- Closes the underside of a small sealed actuator that works in rain and mud.
- Datum: the outer bottom face is z 0; x from the middle.
- Case above, glass-filled nylon: rim at z 3.2, 40.24 x 19.74 outside. Its room is eight-sided, 8.8 from x ±10.15, opening to 9.15 for the first 0.9 mm to seat a 0.7 mm sealing ring.
- Four 2 mm screws from below at x ±18.1, y ±7.85; heads 3.4 x 1.2, which may not stand below z 0.
- Circuit board, x -1.6 to 15.6 and 17.2 mm wide: lower face at z 4.7; its parts below need depth. A rubber lead entry, 6.2 mm wide, presses on the rim at one end.
- Motor, 15.5 mm across, at x -9.575: rear face z 3.1, a 5 mm boss down to z 1.9, tags 4.5 mm either side in y. If its bond fails, it may drop 0.6 mm.
- It should fit either way round.
- 300,000 a year.

A glass-filled PA6 moulding matches the case above in stiffness and swelling. It parts at the seam, and one core forms lip, hollow and screw holes.

The lip stands 8.65 mm out, which squeezes the 0.7 mm ring into a 0.5 mm gap. It is 1.5 mm high, so its top at z 4.7 also carries the board. The floor is 1.2 mm thick, which leaves 3.5 mm under the board for its parts.

The corners are cut away up to z 1.8. The screw heads sit there on a 1.4 mm flange and end 0.6 mm above the bottom face.

A ring round the motor's rear boss ends 0.5 mm below the can and catches it if the glue lets go. With a bore of 5.8 and an outside of 7.8 mm it passes between boss and tags. I repeat it at the other end, so that the cover fits either way round. There it stands under the board, and leaves only 2.1 mm of the 3.5 for parts above it.

The model, in FreeCAD:

```python
"""Bottom cover."""

import math

import FreeCAD as App
import Part
from FreeCAD import Vector

LENGTH = 40.6
WIDTH = 20.1
CORNER_R = 0.9
SEAM_BREAK = 0.1
LOW_SEAM, HIGH_SEAM = 3.2, 24.0
WALL = 1.2
ROOT_R = 0.3
LEAD_IN = 0.3
DRAFT = 0.6
SIDE_DRAFT = 0.5
TAPER = (HIGH_SEAM - LOW_SEAM) * math.tan(math.radians(SIDE_DRAFT))
COVER_SIZE = (LENGTH - 2 * TAPER, WIDTH - 2 * TAPER)
NOTCH_X, NOTCH_Y, NOTCH_Z, NOTCH_R = 15.7, 5.6, 1.8, 2.0
COVER_LEAN, COVER_EDGE_R = 8, 0.6
MESHES = [(0.3, 9, 50, 0.4, 20), (0.3, 10, 50, 0.4, 20), (0.4, 10, 35, 0.25, 25), (0.475, 12, 34, 0.25, 25)]
CENTRES = [module * (pinion + wheel) / 2 for module, pinion, wheel, *_ in MESHES]
OUT_X = 10.2
MID_X = OUT_X - CENTRES[3]
MOTOR_X = MID_X - CENTRES[0]
ROOM_X = 10.15
LIP_OUT = 8.65
LIP_IN = 7.85
COVER_LIP_H = 1.5
LIP_NOSE = 30
SCREW_X = 18.1
SCREW_Y = 7.85
COVER_HOLE = 2.3
MOTOR_LENGTH = 16.0
MOTOR_FACE_Z = 19.1
GUARD_D, GUARD_BORE, GUARD_GAP = 7.8, 5.8, 0.5
BOARD_Z = LOW_SEAM + COVER_LIP_H
SCREWS = [(i * SCREW_X, j * SCREW_Y) for i in (-1, 1) for j in (-1, 1)]


def rounded(quarter, z):
    """A closed wire at z from the corners (x, y, radius) of its first quadrant, mirrored in both axes."""
    upper = quarter + [(-x, y, r) for x, y, r in reversed(quarter)]
    corners = upper + [(x, -y, r) for x, y, r in reversed(upper)]
    points = [Vector(x, y, z) for x, y, r in corners]
    arcs = []
    for i, point in enumerate(points):
        radius = corners[i][2]
        back = (points[i - 1] - point).normalize()
        ahead = (points[(i + 1) % len(points)] - point).normalize()
        half = back.getAngle(ahead) / 2
        reach = radius / math.tan(half)
        inward = (back + ahead).normalize()
        middle = point + inward * (radius / math.sin(half) - radius)
        arcs.append((point + back * reach, middle, point + ahead * reach))
    edges = []
    for i, (start, middle, end) in enumerate(arcs):
        edges.append(Part.LineSegment(arcs[i - 1][2], start).toShape())
        edges.append(Part.Arc(start, middle, end).toShape())
    return Part.Wire(edges)


def edges_at(shape, z):
    """The edges that lie at height z."""
    return [e for e in shape.Edges if abs(e.CenterOfMass.z - z) < 1e-4]


def octagon(side, z):
    """The room's outline, with all eight sides this far from x = +-ROOM_X; the screws stand outside its cut corners."""
    half = side * math.tan(math.pi / 8)
    radius = side - LIP_IN + 1.0
    return rounded([(ROOM_X + side, half, radius), (ROOM_X + half, side, radius)], z)


def hollow(top, side, depth):
    """A drafted eight-sided hollow that goes down from a height, with a rounded floor."""
    floor = top - depth
    inset = depth * math.tan(math.radians(DRAFT))
    room = Part.makeLoft([octagon(side - inset, floor), octagon(side, top)], True, True)
    return room.makeFillet(ROOT_R, edges_at(room, floor))


def joint_lip(z, height):
    """The lip that stands on a seam and carries its seal, with a lead-in."""
    shoulder = z + height - LEAD_IN
    inset = LEAD_IN * math.tan(math.radians(LIP_NOSE))
    lip = Part.Face(octagon(LIP_OUT, z)).extrude(Vector(0, 0, height - LEAD_IN))
    nose = Part.makeLoft([octagon(LIP_OUT, shoulder), octagon(LIP_OUT - inset, z + height)], True, True)
    return lip.fuse(nose).removeSplitter()


def notched(inset, z):
    """The bottom cover's outline below its flange, where the corners give way to the screw heads."""
    x, y = COVER_SIZE[0] / 2 - inset, COVER_SIZE[1] / 2 - inset
    notch_x, notch_y = NOTCH_X - inset, NOTCH_Y - inset
    return rounded([
        (x, notch_y, CORNER_R - inset),
        (notch_x, notch_y, NOTCH_R + inset),
        (notch_x, y, CORNER_R - inset),
    ], z)


flange_outline = rounded([(COVER_SIZE[0] / 2, COVER_SIZE[1] / 2, CORNER_R - TAPER)], NOTCH_Z)
flange = Part.Face(flange_outline).extrude(Vector(0, 0, LOW_SEAM - NOTCH_Z))
flange = flange.makeChamfer(SEAM_BREAK, edges_at(flange, LOW_SEAM))

lean = NOTCH_Z * math.tan(math.radians(COVER_LEAN))
foot = Part.makeLoft([notched(lean, 0), notched(0, NOTCH_Z)], True, True)
foot = foot.makeFillet(COVER_EDGE_R, edges_at(foot, 0))
cover = flange.fuse(foot).removeSplitter()

# Lip, hollow, a guard ring that keeps the motor in mesh if its glue lets go (one at each end, so the cover fits either way) and the screw holes
cover = cover.fuse(joint_lip(LOW_SEAM, COVER_LIP_H)).removeSplitter()
cover = cover.cut(hollow(BOARD_Z, LIP_IN, BOARD_Z - WALL))

guard_h = MOTOR_FACE_Z - MOTOR_LENGTH - GUARD_GAP - WALL
guard_inset = guard_h * math.tan(math.radians(DRAFT))
guards = []
for x in (MOTOR_X, -MOTOR_X):
    base = Vector(x, 0, WALL)
    ring = Part.makeCone(GUARD_D / 2, GUARD_D / 2 - guard_inset, guard_h, base)
    bore = Part.makeCone(GUARD_BORE / 2, GUARD_BORE / 2 + guard_inset, guard_h, base)
    guards.append(ring.cut(bore))
cover = cover.multiFuse(guards).removeSplitter()

for x, y in SCREWS:
    cover = cover.cut(Part.makeCylinder(COVER_HOLE / 2, LOW_SEAM - NOTCH_Z, Vector(x, y, NOTCH_Z)))

result = cover
Part.show(result)
```
